A reducer's output turns in one row of thirty crossed rollers, 3 mm thick and 2.9 mm long, on a 35 mm circle. Design the fixed ring round them. From its joint face, the rollers' plane is at 7 mm and the output face at 16 mm.

The inner ring is one piece, Ø34.6 beside its race and Ø31 above, so it offers no way in for the rollers. Below, the housing has a register of 41 mm, 2.7 mm deep, and eight M3 threads on 49 mm. The register's mouth is widened to 43.8 mm, 0.8 mm deep, for an O-ring of 41 x 1 mm. A flexing cup of Ø34.4 reaches up to 3.3 mm. A seal of 31 x 40 x 4 mm goes above the rollers. The arm's bore round it all is 56 mm. A crash brings 41 Nm of tilt and 410 N sideways. Grease must stay in; 3,000 a year.

Rolling contact under a crash load asks for a hard race. The ring has no threads that must stay soft, so it is 100Cr6, turned from tube, hardened through and ground. Its race is a V with square flanks and a 0.4 mm grease groove in the root.

Both rings being whole, the rollers enter through a radial port. A leaning roller is (3 + 2.9)/√2 = 4.2 mm across, so the port is 5 mm wide. A plug closes it, held by an upright 3 mm taper pin 24 mm from the axis. The pin's hole runs on to the shoulder, so the pin can be driven out. The plug is pinned in before the last grinding, which leaves no step in the race. The port opens into the grease, so once the rollers are in, the plug's outer half and the pin go back wet with oil-proof anaerobic sealant.

The bore opens to Ø38 up to 3.5 mm, clear of the cup. The screws pass a body of Ø55, 11.3 mm high. Above it a collar of Ø42.5 leaves 1.25 mm of wall round the seal.

The model, in CadQuery:

```python
"""Outer ring."""

from math import cos, radians, sin, sqrt
import cadquery as cq

M3_CLEAR = 3.4
SMALL_EDGE, EDGE, BIG_EDGE, ROOT = 0.2, 0.3, 0.5, 0.5  # chamfers, and the radius of inside corners
BODY_D = 55
CAVITY_D, CAVITY_TOP = 38, 3.5  # room for the cup, which reaches so far into the outer ring
RING_PCD, RING_N, RING_ANGLE = 49, 8, 22.5
REGISTER_D = 41
RING_H, COLLAR_D, COLLAR_H = 11.3, 42.5, 4.2
REGISTER_H, REGISTER_PLAY, RING_BORE = 2.3, 0.02, 35.4
PORT_ANGLE, PIN_R, PIN_D = 180, 24, 3
PLUG_D = 5
PIN_L, PIN_TAPER, PIN_PRESS = 10, 1 / 50, 0.01  # ISO 2339; driven from the joint face, it draws the plug back to where it was ground
SEAL_D, SEAL_W, SEAL_SUNK = 40, 4, 0.2
SEAL_Z = RING_H + COLLAR_H - SEAL_SUNK - SEAL_W
RACE_D, RACE_Z = 35, 7  # above the joint face
ROLLER_D = 3
RACE_W, RELIEF_W = ROLLER_D, 0.4  # between opposite flanks, preloaded by the grade of the rollers; grease groove in each root
RACE_HALF = RACE_W / sqrt(2)  # from the rollers' centre to a corner of the race


def polar(r, angle):
    return r * cos(radians(angle)), r * sin(radians(angle))


def rims(part, *places):
    """The circular edges about the axis at these (diameter, z)."""
    return part.edges("%CIRCLE").filter(
        lambda e: any(abs(2 * e.radius() - d) < 1e-3 and (e.Center() - cq.Vector(0, 0, z)).Length < 1e-3 for d, z in places))


def race_section():
    """The outer half of the rollers' square channel with its grease groove, from the bore and back, downwards."""
    root = RACE_D / 2 + RACE_HALF
    mouth, relief = root - RING_BORE / 2, RELIEF_W / 2
    return [
        (RING_BORE / 2, RACE_Z + mouth), (root - relief, RACE_Z + relief), (root, RACE_Z + relief),
        (root, RACE_Z - relief), (root - relief, RACE_Z - relief), (RING_BORE / 2, RACE_Z - mouth)]


def pin_hole(z):
    """The diameter of the taper pin's hole, z above the joint face."""
    return PIN_D - PIN_PRESS + (PIN_L - z) * PIN_TAPER


top, register = RING_H + COLLAR_H, REGISTER_D - REGISTER_PLAY
ring = (
    cq.Workplane("XZ")
    .polyline([
        (CAVITY_D / 2, -REGISTER_H), (register / 2, -REGISTER_H), (register / 2, 0), (BODY_D / 2, 0),
        (BODY_D / 2, RING_H), (COLLAR_D / 2, RING_H), (COLLAR_D / 2, top), (SEAL_D / 2, top),
        (SEAL_D / 2, SEAL_Z), (RING_BORE / 2, SEAL_Z), *race_section(),
        (RING_BORE / 2, CAVITY_TOP), (CAVITY_D / 2, CAVITY_TOP)])
    .close()
    .revolve(360, (0, 0, 0), (0, 1, 0))
)
ring = rims(ring, (BODY_D, RING_H)).chamfer(BIG_EDGE)
ring = rims(ring, (BODY_D, 0), (register, -REGISTER_H), (COLLAR_D, top), (SEAL_D, top), (RING_BORE, CAVITY_TOP)).chamfer(EDGE)
ring = rims(ring, (CAVITY_D, -REGISTER_H)).chamfer(SMALL_EDGE)
ring = rims(ring, (COLLAR_D, RING_H), (SEAL_D, SEAL_Z), (register, 0), (CAVITY_D, CAVITY_TOP)).fillet(ROOT)

ring = (
    ring.copyWorkplane(cq.Workplane("XY", origin=(0, 0, RING_H)))
    .polarArray(RING_PCD / 2, RING_ANGLE, 360, RING_N)
    .hole(M3_CLEAR, RING_H)
)

pin_at = polar(PIN_R, PORT_ANGLE)
pin = cq.Solid.makeCone(pin_hole(0) / 2, pin_hole(PIN_L) / 2, PIN_L, cq.Vector(*pin_at, 0))
ring = (
    ring.cut(cq.Workplane(obj=pin))
    .copyWorkplane(cq.Workplane("XY", origin=(*pin_at, RING_H)))
    .hole(PIN_D)
)

port = cq.Plane(origin=(*polar(BODY_D / 2, PORT_ANGLE), RACE_Z), xDir=(0, 0, 1), normal=(*polar(1, PORT_ANGLE), 0))  # loading port
ring = ring.copyWorkplane(cq.Workplane(port)).cskHole(PLUG_D, PLUG_D + 2 * EDGE, 90, BODY_D / 2)

result = ring
```
